Body straps on a standing bed loop round a 10 mm steel rod beside the backrest, and this part holds that rod to the frame. The frame's side is a 20 x 40 mm steel tube standing on edge. The rod runs parallel to it, its axis 8 mm outside the tube's outer face and 5 mm above the tube's top. It is pushed in endways, and must come out again to change a strap. A patient of 135 kg who slumps into the strap loads the nearest holder with about 410 N, upward from the deck. Three holders a side make 1,800 a year.

The rod has to slide in endways, so each holder is a closed eye rather than a hook. A 3 mm laser-cut plate, set square to the rod and welded to the tube, is enough. I use S355.

The eye is 18 mm across with a 10.5 mm hole, which lets the rod pass through three ears in line. That leaves 3.75 mm of metal on either side: 410 N over 2 x 3.75 x 3 mm is 18 MPa.

Below the eye the plate runs down to a straight 20 mm edge against the tube's face. The load acts 8 mm out from that edge, so it bends the root with 3.3 N m. Over 20 x 3 mm that gives 16 MPa. The outline stays round on the outside, where hands and bedding pass.

The part in FreeCAD (millimetres):

```python
"""Back ear, from the rod's axis: x points outward from the tube, y up from the deck and z along the rod. The tube's outer face is at x = -8, its top at y = -5."""

import math
import FreeCAD as App
import Part
from FreeCAD import Vector


def polar(origin, length, angle):
    return origin[0] + length * math.cos(math.radians(angle)), origin[1] + length * math.sin(math.radians(angle))


def less(a, b):
    return a[0] - b[0], a[1] - b[1]


SIDE_TUBE = (20, 40, 2.5)
DECK_IN = 420
SIDE_W = DECK_IN + SIDE_TUBE[0] / 2
ROD_W = 448
ROD_HOLE = 10.5
ROD_EAR_T = 3
ROD_EAR_R = 9
ROD_EAR_FOOT = (-8, -28)


def eyed(corners, eye, radius):
    """A plate's outline: its corners counter-clockwise, closed by two tangents to the round end about eye."""

    def touch(corner, way):
        dx, dy = less(corner, eye)
        return math.degrees(math.atan2(dy, dx) + way * math.acos(radius / math.hypot(dx, dy)))

    start, end = touch(corners[-1], 1), touch(corners[0], -1)
    middle = start + (end - start) % 360 / 2
    first, top, last = [Vector(*polar(eye, radius, angle), 0) for angle in (start, middle, end)]
    sides = Part.makePolygon([last, *[Vector(*corner, 0) for corner in corners], first])
    return Part.Face(Part.Wire(sides.Edges + [Part.Arc(first, top, last).toShape()]))


face = SIDE_W + SIDE_TUBE[0] / 2

x, (top, low) = face - ROD_W, ROD_EAR_FOOT

outline = eyed([(x, top), (x, low), (x + 5, low)], (0, 0), ROD_EAR_R)
outline.translate(Vector(0, 0, -ROD_EAR_T / 2))
ear = outline.extrude(Vector(0, 0, ROD_EAR_T))

toe = Vector(x + 5, low, 0)
ear = ear.makeFillet(3, [e for e in ear.Edges if e.CenterOfMass.distanceToPoint(toe) < 0.01])

result = ear.cut(Part.makeCylinder(ROD_HOLE / 2, ROD_EAR_T + 2, Vector(0, 0, -ROD_EAR_T / 2 - 1)))
Part.show(result)
```
